A toy servo needs its upper cover: the output shaft's top bearing, the end of the gear room and the travel stop.

Datum: output axis x = y = 0; case rim z = 0, +z into the case, seen from inside.
- Case: 19.9 × 29.9 mm outside, 17.1 × 27.1 mm inside, centred at y = -5. Pilots for 1.7 mm screws, with heads 3.2 mm wide and 1.4 mm high, at x = ±7.2, y = 7.2 and -17.2. A post round each pilot fills the corner inside, in to x = ±5.4 and to y = 5.4 or -15.4.
- Shaft: 7 mm journal; 11 mm collar, from z = 0.2 out to z = -1.1. A lug on it, 4 mm wide and reaching 6.8 mm out, points to +y at mid-travel. Working range ±90°.
- The turning block on the shaft faces z = -3.6.
- Two 1 mm steel pins end at z = 1.85, at (-3.15, -8.59) and (3.15, -8.59). The gears on them end at z = 4.75 and 7.95. The last wheel, 14.9 mm across, turns round the output axis from z = 4.75 to 7.55.

The drive pushes the lug with up to 0.085 N m; a child can reach 0.6 N m. Yearly need: 20,000.

Bearing, stop and pin supports must hold their places to one another, so all are moulded in one ABS piece, parted at its inner face.

The bore has 0.14 mm of play on the journal. A ring outside, 15 mm across and 0.9 mm high, lengthens it to 2.3 mm and carries the turning block. Lips 1.2 mm high centre the cover in the case. The two side lips are 1.1 mm thick: at 1.2 mm they would overhang the lug's arc by 0.03 mm and catch on the core.

Two bosses, 4.55 and 7.75 mm high, end 0.2 mm above the gears and keep them down. Their countersunk 1.04 mm holes find the pins as the cover goes on.

The lug runs in an arc of 7.3 mm radius whose ends meet it at ±95°, 5° past the working range. On the arc's own ends only 1.1 mm of the lug's height would bear, about 1.6 mm². There the drive's 0.085 N m is 14 N, or 9 MPa, but a child's 0.6 N m makes 61 MPa, and ABS yields at about 40 MPa. So each end of the arc has a stop 1.7 mm high and 4 mm thick on the inner face, outside the collar's recess. The shaft's designer is asked to carry the lug in to z = 1.7, in place of the clutch finger that hangs from the shaft there. Then 2.8 mm bears, and 0.6 N m makes 24 MPa. The cover needs that longer lug: one that ends with the collar at z = 0.2 bears over 1.3 mm, and 0.6 N m makes 52 MPa, which will dent ABS. The seven fingers left slip at about 0.05 N m, still above the drive's rated 0.04 N m.

The model, in FreeCAD:

```python
"""Servo cover. Outer face down on z = 0, with the thrust ring below it; the case rim, z = 0 in the brief, is at z = LID here.
Pins and gears are placed from the servo's foot up and seen from outside, so their x is mirrored for the bosses.
It has the output's upper bearing, a boss over each pin's gears, and an arc whose ends stop the lug."""

import math
import FreeCAD as App
import Part
from FreeCAD import Vector

X = Vector(1, 0, 0)
Z = Vector(0, 0, 1)
SIDES = (-1, 1)
DRAFT = 0.6
CELL = 10
MODULE = 2 * CELL
GAP = 0.05  # the toy's blocks stand on a 10 mm grid; each face lies this far inside it
BLOCK = MODULE - 2 * GAP
EDGE_R = 0.5
LEAD_IN = 0.3
MID = CELL / 2
NECK_RANGE = 90
HEAD_LIFT = 0.8  # the thrust ring lifts the turning block this far off that grid
SMALL_CLEAR = 2
SMALL_SINK = 3.5
CASE_L, CASE_H, CASE_WALL, LID = 30 - 2 * GAP, 40, 1.4, 2.7
CASE_Y = -MID
CASE_HIGH = CASE_H - GAP - LID
SINK_DEPTH = 1.5
CASE_SCREWS = [(x * 7.2, CASE_Y + y * 12.2) for x in SIDES for y in SIDES]
FLOOR_Z = 23.2
LIP_T, SIDE_LIP_T, LIP_PLAY = 1.2, 1.1, 0.08  # the side lips are thinner, to stand clear of the lug's arc
GEAR_M = 0.3
LAST_M = 0.4
PINION_Z = 10
WHEEL_Z = 32
LAST_Z = 36
SHAFT_PLAY = 0.14
END_PLAY = 0.2
AIR = 0.4
MESH_IN = 0.05  # the last stage is set this much closer, since its load parts the wheels by their play
PIN_D = 1
PIN_L = 14
PIN_Z = 21.4
COVER_BOSS = 3.1
PIN_SPAN, LAST_SPAN = GEAR_M * (PINION_Z + WHEEL_Z) / 2, LAST_M * (PINION_Z + LAST_Z) / 2 - MESH_IN
PIN_WAY = -math.degrees(math.acos(PIN_SPAN / 2 / LAST_SPAN))
PIN_AT = App.Rotation(Z, PIN_WAY).multVec(X) * LAST_SPAN  # first and third gear
SECOND_PIN_AT = PIN_AT - X * PIN_SPAN
WHEEL_H, THIRD_H, CLUTCH_H = 1.4, 2, 2.8  # widths of the wheels
FIRST_AT = FLOOR_Z + 0.5
SECOND_AT = FIRST_AT + WHEEL_H + AIR
THIRD_AT = SECOND_AT + WHEEL_H + AIR
CLUTCH_AT = THIRD_AT + THIRD_H + AIR
SECOND_TOP, THIRD_TOP = THIRD_AT + THIRD_H, CLUTCH_AT + CLUTCH_H
NOSE_R = 5.5
JOURNAL = 7
COLLAR_H, THRUST_D, THRUST_H = 1.3, 15, HEAD_LIFT + 2 * GAP
LUG_W = 4
LUG_ROOM = 7.3
OVERRUN = 5
STOP_T, STOP_L, STOP_H, STOP_R = 4, 3.2, 1.7, 6.6  # a stop at each end of the lug's arc: thickness, length, height, and how far out its middle stands
SNUG = 0.04
ROOM = 0.2


def centred_box(width, length, height, x, y, z):
    """A box centred on x and y that stands on z."""
    return Part.makeBox(width, length, height, Vector(x - width / 2, y - length / 2, z))


def case_lid(lip_height):
    """A lid on z = 0 to LID. Outside: sunk screw holes, and a thrust ring round the bearing. Inside: the collar's recess, and lips that locate it in the case."""
    inside_w, inside_l = BLOCK - 2 * (CASE_WALL + LIP_PLAY), CASE_L - 2 * (CASE_WALL + LIP_PLAY)
    lid = centred_box(BLOCK, CASE_L, LID, 0, CASE_Y, 0)
    lid = lid.makeFillet(EDGE_R, [e for e in lid.Edges if abs(e.CenterOfMass.z - LID / 2) < 1e-4])
    lid = lid.makeChamfer(LEAD_IN, [e for e in lid.Edges if abs(e.CenterOfMass.z) < 1e-4])

    added = []
    for side in SIDES:
        added.append(centred_box(SIDE_LIP_T, MODULE, lip_height, side * (inside_w - SIDE_LIP_T) / 2, CASE_Y, LID))
        for end in SIDES:
            added.append(centred_box(2.4, LIP_T, lip_height, side * 4, CASE_Y + end * (inside_l - LIP_T) / 2, LID))
    added.append(Part.makeCylinder(THRUST_D / 2, THRUST_H, Vector(0, 0, -THRUST_H)))
    lid = lid.multiFuse(added).removeSplitter()

    for x, y in CASE_SCREWS:
        lid = lid.cut(Part.makeCylinder(SMALL_CLEAR / 2, LID + 2, Vector(x, y, -1)))
        lid = lid.cut(Part.makeCylinder(SMALL_SINK / 2, SINK_DEPTH, Vector(x, y, 0)))
    lid = lid.cut(Part.makeCylinder((JOURNAL + SHAFT_PLAY) / 2, THRUST_H + LID + 2, Vector(0, 0, -THRUST_H - 1)))
    lid = lid.cut(Part.makeCylinder(NOSE_R + ROOM, COLLAR_H, Vector(0, 0, LID - COLLAR_H)))
    return lid.removeSplitter()


cover = case_lid(LIP_T)

arc = centred_box(BLOCK, CELL, COLLAR_H, 0, CELL / 2, LID - COLLAR_H)
for side in SIDES:
    arm = centred_box(LUG_W, CELL, COLLAR_H, 0, CELL / 2, LID - COLLAR_H)
    arc = arc.fuse(arm.rotated(Vector(0, 0, 0), Z, side * (NECK_RANGE + OVERRUN)))
arc = arc.removeSplitter().common(Part.makeCylinder(LUG_ROOM, COLLAR_H, Vector(0, 0, LID - COLLAR_H)))
cover = cover.cut(arc).removeSplitter()

# stops that carry the arc's ends on inward, outside the collar's recess
for side in SIDES:
    turn = side * (NECK_RANGE + OVERRUN)
    stop = centred_box(STOP_T, STOP_L, STOP_H, -side * (LUG_W + STOP_T) / 2, STOP_R, LID)
    stop = stop.rotated(Vector(0, 0, 0), Z, turn)
    stop = stop.cut(Part.makeCylinder(NOSE_R + ROOM, STOP_H, Vector(0, 0, LID)))
    cover = cover.fuse(stop)
cover = cover.removeSplitter()

for pin, top in ((PIN_AT, THIRD_TOP), (SECOND_PIN_AT, SECOND_TOP)):
    at, boss = Vector(-pin.x, pin.y, LID), CASE_HIGH - top - END_PLAY
    boss_top_r = COVER_BOSS / 2 - boss * math.tan(math.radians(DRAFT))
    cover = cover.fuse(Part.makeCone(COVER_BOSS / 2, boss_top_r, boss, at)).removeSplitter()
    mouth = at + Z * boss
    sink_r = PIN_D / 2 + ROOM
    depth = boss + PIN_Z + PIN_L + AIR - CASE_HIGH
    cover = cover.cut(Part.makeCylinder((PIN_D + SNUG) / 2, depth, mouth, -Z))
    cover = cover.cut(Part.makeCone(sink_r, 0, sink_r / math.tan(math.radians(60 / 2)), mouth, -Z))

result = cover.removeSplitter()
Part.show(result)
```
